Five soft tips are inflated at 0 to 60 kPa. One block should feed them: a valve and a pressure transducer for each tip, plus a feed valve that can vent them all, and a relief valve on the supply side.

Datum: centre of the underside, on a 5 mm plate; x toward the tips' lines. Air comes up through the plate at x 4.6, y 32.5, by an M5 fitting. M3 screws pass through the plate at (8, −40.5) and (11, 13). Room: 36 × 100 mm, 30 mm high without the valves.

The six cartridges screw in by M8, with a 12 mm collar. Below the collar's face, each has a side port at 9.5 mm and a 5.1 mm nose with an O-ring at 13.4 mm; the other port is in the nose's end. The feed valve also has a third port, its exhaust to the open air, on top. Transducers are 10 mm across, with M5 studs. Lines and relief valve use M5. Collars and transducers seal on 1 mm O-rings. 2 a year.

The 12 mm collars set the pitch at 13 mm, so six stations fit a block 30 × 90 × 22 mm. For two a year I saw it from acetal, which drills and taps cleanly and doesn't corrode, and I face the top for the seals.

One 3.5 mm gallery runs end to end at z 5, under the noses, and is plugged at both ends. Each valve drops into a reamed 5.2 mm seat, where its nose seal at z 8.6 parts the gallery from the chamber above. At z 12.5, level with the side ports, a 2.5 mm hole leads from each chamber to an M5 outlet on the front. The transducer stands over that hole and so reads its tip even with the valve shut.

The sixth station works backwards: supply from below meets the same cross hole, which reaches the relief valve and the feed valve. Round the threads, recesses 0.8 mm deep squeeze the 1 mm O-rings by a fifth. A pocket under the outlets, 8 mm high, saves about 9 g.

CAD program (CadQuery, mm):

```python
"""Manifold. The inlet, from below, reaches the relief valve and the feed valve, which joins the gallery to it or to the open air. The gallery feeds five
valves; behind each lie a transducer and the outlet to a tip. Each cartridge's nose seals in a reamed seat between gallery and chamber,
and valves and transducers are screwed down on the faced top, each over an O-ring in a recess."""

import cadquery as cq

FINGERS = 5
CLEAR = {2.2: 2.4, 3: 3.4, 4: 4.5, 5: 5.5, 6: 6.6}
TAP_DRILL = {3: 2.5, 4: 3.3, 5: 4.2, 8: 6.8}
RELIEF_R = 6.5
MANIFOLD_SIZE = (30, 90, 22)
PORT_PITCH = 13
*PORTS, FEED_PORT = [PORT_PITCH * (k - FINGERS / 2) for k in range(FINGERS + 1)]
VALVE_X, SENSOR_X, GALLERY_Z, OUTLET_Z, CHAMBER_Z, PORT_THREAD, VALVE_THREAD = -8.2, 4.6, 5, 12.5, 10.5, 5, 8
GALLERY_D = 3.5
OUTLET_D = 2.5
PORT_DEPTH = 7
VALVE_SEAT_D = 5.2
SEAL_RECESS = (2.4, 0.8)
MANIFOLD_HOLES, MANIFOLD_RELIEF = [(8, -40.5), (11, PORT_PITCH)], (-3.5, (-36, 7.5), 8)  # the pocket under the outlets: its back, its ends and its height

(wide, long, high), (relief_x, relief_ends, relief_h) = MANIFOLD_SIZE, MANIFOLD_RELIEF
valves = [(VALVE_X, y) for y in (*PORTS, FEED_PORT)]
sensors = [(SENSOR_X, y) for y in PORTS]
outlets = [(y, 0) for y in (*PORTS, FEED_PORT)]

block = cq.Workplane("XY").box(wide, long, high, centered=(True, True, False))
for side, end in (("<Y", -1), (">Y", 1)):
    block = (
        block.faces(side)
        .workplane(origin=(VALVE_X, end * long / 2, GALLERY_Z))
        .pushPoints([(0, 0)])
        .hole(GALLERY_D, long / 2)
        .pushPoints([(0, 0)])
        .cboreHole(TAP_DRILL[5], 5, PORT_THREAD, PORT_DEPTH)
    )

block = (
    block.faces(">Z")
    .workplane(origin=(0, 0, high))
    .pushPoints(valves)
    .cboreHole(VALVE_SEAT_D, 8 + SEAL_RECESS[0], SEAL_RECESS[1], high - GALLERY_Z)
    .pushPoints(valves)
    .cboreHole(TAP_DRILL[8], 8, VALVE_THREAD, high - CHAMBER_Z)
)
cone = cq.Solid.makeCone(VALVE_SEAT_D / 2, TAP_DRILL[8] / 2, 0.5)
seats = (
    cq.Workplane("XY", origin=(0, 0, CHAMBER_Z - 0.5))
    .pushPoints(valves)
    .eachpoint(lambda loc: cone.moved(loc), True)
)
block = block.cut(seats)

block = (
    block.faces(">X")
    .workplane(origin=(wide / 2, 0, OUTLET_Z))
    .pushPoints(outlets)
    .hole(OUTLET_D, wide / 2 - VALVE_X)
    .pushPoints(outlets)
    .cboreHole(TAP_DRILL[5], 5, PORT_THREAD, PORT_DEPTH)
)

block = (
    block.faces(">Z")
    .workplane(origin=(0, 0, high))
    .pushPoints(sensors)
    .cboreHole(OUTLET_D, 5 + SEAL_RECESS[0], SEAL_RECESS[1], high - OUTLET_Z)
    .pushPoints(sensors)
    .cboreHole(TAP_DRILL[5], 5, PORT_THREAD + SEAL_RECESS[1], PORT_DEPTH + SEAL_RECESS[1])
    .pushPoints(MANIFOLD_HOLES)
    .hole(CLEAR[3])
)

block = (
    block.faces("<Z")
    .workplane(origin=(SENSOR_X, FEED_PORT, 0))
    .pushPoints([(0, 0)])
    .hole(OUTLET_D, OUTLET_Z)
    .pushPoints([(0, 0)])
    .cboreHole(TAP_DRILL[5], 5, PORT_THREAD, PORT_DEPTH)
)

relief = (
    cq.Workplane("XY", origin=(relief_x, relief_ends[0], 0))
    .box(wide, relief_ends[1] - relief_ends[0], relief_h, centered=False)
    .edges("|Z")
    .fillet(RELIEF_R)
)

result = block.cut(relief)
```
